The first gear of a servo's reduction sits on a 1.5 mm motor shaft and turns at up to 14,600 rpm, reversing constantly, with 3.22 mN m at stall. Measured from the motor's front face, the shaft ends at 3.9 mm, the motor's boss at 1.2 mm, and a fixed roof stands at 4.3 mm. It drives a nylon wheel of 55 teeth, module 0.3, 20° pressure angle, profile shift −0.6, on an axis 9.6 mm away, between 1.6 and 2.7 mm; the ratio must be 55:9. The motor is fitted with the pinion already on it, through a 5 mm hole. 300,000 a year.

Nine teeth at module 0.3 leave very little metal: the root is 2.22 mm across and the bore 1.48 mm, so the wall is 0.37 mm. Nylon that thin would creep and lose its grip on the shaft. Brass C360 holds a press fit and cuts freely, so the blank is turned and drilled from bar, reamed and hobbed.

A profile shift of +0.45 thickens the tooth roots, which so few teeth need. The tip diameter becomes 3.5 mm, and the pinion passes the 5 mm hole with room to spare.

The bore is 0.02 mm under the shaft. The tooth force is small, 3.22 / 1.35 = 2.4 N, so the mesh needs only the wheel's 1.1 mm. The pinion is still 2.5 mm long, from 1.4 to 3.9 mm, to give the press fit length. That leaves 0.2 mm to the motor's boss and 0.4 mm to the roof. The teeth run the full length, so one hobbing pass makes them.

The part in CadQuery (millimetres):

```python
"""Motor pinion. Z = 0 is its end toward the motor, 1.4 mm in front of the motor's front face."""

import math
import cadquery as cq

STAGE_1 = dict(module=0.3, pinion=9, wheel=55, pinion_shift=0.45, wheel_shift=-0.6, face=1.1)
PRESSURE_ANGLE = 20
BACKLASH = 0.06  # at the mesh once the nylon wheel has swollen in room air: 0.2 module
TOOTH = {"pinion": (0.9, -1.0, -1.25), "wheel": (1.0, -0.7, -1.15)}
PINION_L = 2.5
PINION_BORE = 1.48


def polar(radius, degrees):
    return radius * math.cos(math.radians(degrees)), radius * math.sin(math.radians(degrees))


def tooth_radii(stage, member):
    """The radii of the tip, of the start of the root fillet and of the root."""
    return [stage["module"] * (stage[member] / 2 + stage[f"{member}_shift"] + height) for height in TOOTH[member]]


def toothed(stage, member, mesh_angle):
    """Involute teeth with round roots. At mesh_angle a pinion has a tooth and a wheel has a gap."""
    module, count, shift = stage["module"], stage[member], stage[f"{member}_shift"]
    alpha, pitch_r, step = math.radians(PRESSURE_ANGLE), module * count / 2, 360 / count
    base_r, (tip_r, fillet_r, root_r) = pitch_r * math.cos(alpha), tooth_radii(stage, member)
    foot_r = max(base_r, fillet_r)
    mid_r = (2 * foot_r + tip_r) / 3
    thickness = module * (math.pi / 2 + 2 * shift * math.tan(alpha)) - BACKLASH / 2

    def flank(radius, angle, side):
        roll = math.acos(base_r / radius)
        half = thickness / (2 * pitch_r) + math.tan(alpha) - alpha - math.tan(roll) + roll
        return polar(radius, angle + side * math.degrees(half))

    first = mesh_angle + (0 if member == "pinion" else step / 2)
    outline = cq.Workplane("XY").moveTo(*flank(foot_r, first, -1))
    for k in range(count):
        at = first + step * k
        outline = (
            outline.threePointArc(flank(mid_r, at, -1), flank(tip_r, at, -1))
            .lineTo(*flank(tip_r, at, 1))
            .threePointArc(flank(mid_r, at, 1), flank(foot_r, at, 1))
            .threePointArc(polar(root_r, at + step / 2), flank(foot_r, at + step, -1))
        )
    return outline.close()


pinion = (
    toothed(STAGE_1, "pinion", 0)
    .extrude(PINION_L)
    .faces(">Z")
    .workplane(origin=(0, 0, PINION_L))
    .hole(PINION_BORE)
)

result = pinion
```
